- Short shaft that links two gimbal rings. Its head is fixed in the inner ring and its other end turns in bearings in the outer ring.
- Datum: inner face of the inner ring's block, z = 0, with z outward.
- Inner block: 30 mm H7 clamp bore, 28 mm long, with a retaining ring whose near face is at z = 17.8 mm. The ring's lugs leave an opening of 21.2 mm.
- Outer block: starts at z = 46 mm. Two bearings of 10 mm bore are stacked with a spacer from z = 45.5 to 74 mm. Their inner rings measure 16.4 mm outside.
- The inner rings must be clamped together from the outer end with an M5 screw and washer.
- Load: 48 N across the shaft and a tilting moment of 4.5 N m.
- It goes in from the inner side. Mass counts.
- 20 a year.

All its diameters share one axis, so it is turned from bar. Aluminium 7075-T6 makes it about 65 g; steel would be near 180 g. The weakest place is the 10 mm journal: 4.5 N m gives about 46 MPa, against a yield near 500 MPa.

The head is 29.98 mm in diameter and 17.8 mm long, so it meets the retaining ring when flush with its block. A 20 mm neck crosses to the outer block and passes through the ring. A 15.5 mm shoulder, 3 mm long, then touches only the bearing's inner ring.

The journal is 9.99 mm in diameter and ends at z = 73 mm, 1 mm short of the bearing stack. The end washer therefore presses on the bearing and not on the shaft. The M5 thread is 12 mm deep. Small 0.5 mm chamfers help head and journal into their bores.

The model, in FreeCAD:

```python
"""Pitch stub."""

import FreeCAD as App
import Part
from FreeCAD import Vector

LEAD_IN = 0.5
BLOCK_L = 28
BEARING_BORE = 10
BEARING_D = 30
BEARING_W = 9
RING_T = 1.2
PAIR_PLAY = 0.5  # the bearing stack stands so far out of the outer block's inner face
JOURNAL_D, JOURNAL_SHORT = BEARING_BORE - 0.01, 1  # g6; the journal ends inside its last bearing, so the end washer clamps the stack
JOURNAL_L = BLOCK_L + PAIR_PLAY - JOURNAL_SHORT
STUB_HEAD_D, STUB_HEAD_L = BEARING_D - 0.02, BLOCK_L - BEARING_W - RING_T  # it stops on the inner block's retaining ring
STUB_NECK_D, SHOULDER_D, SHOULDER_L, SHAFT_THREAD, SHAFT_DRILLED = 20, 15.5, 3, 12, 16
MIDDLE_AT, OUTER_AT = 413, 459  # from the gimbal's centre to the middle of the inner and the outer block
PITCH_SHOULDER = OUTER_AT - MIDDLE_AT - PAIR_PLAY


def journal_outline(neck, shoulder):
    """Radius and height, from the end of a stub's neck to the end of its journal."""
    journal, step, end = JOURNAL_D / 2, shoulder - SHOULDER_L, shoulder + JOURNAL_L
    return [(neck, step - LEAD_IN), (neck - LEAD_IN, step), (SHOULDER_D / 2, step), (SHOULDER_D / 2, shoulder), (journal, shoulder), (journal, end - LEAD_IN), (journal - LEAD_IN, end)]


def pitch_stub_outline():
    """From the head's face, which is flush with its block."""
    head, neck = STUB_HEAD_D / 2, STUB_NECK_D / 2
    return [(head - LEAD_IN, 0), (head, LEAD_IN), (head, STUB_HEAD_L - LEAD_IN), (head - LEAD_IN, STUB_HEAD_L), (neck, STUB_HEAD_L), *journal_outline(neck, PITCH_SHOULDER)]


outline = pitch_stub_outline()

start, end = outline[0][1], outline[-1][1]
points = [Vector(r, 0, z) for r, z in [(0, start), *outline, (0, end), (0, start)]]
body = Part.Face(Part.makePolygon(points)).revolve(Vector(0, 0, 0), Vector(0, 0, 1), 360)
body = body.cut(Part.makeCylinder(5 / 2, SHAFT_THREAD, Vector(0, 0, end - SHAFT_THREAD)))
body = body.cut(Part.makeCylinder(4.2 / 2, SHAFT_DRILLED, Vector(0, 0, end - SHAFT_DRILLED)))

result = body
Part.show(result)
```
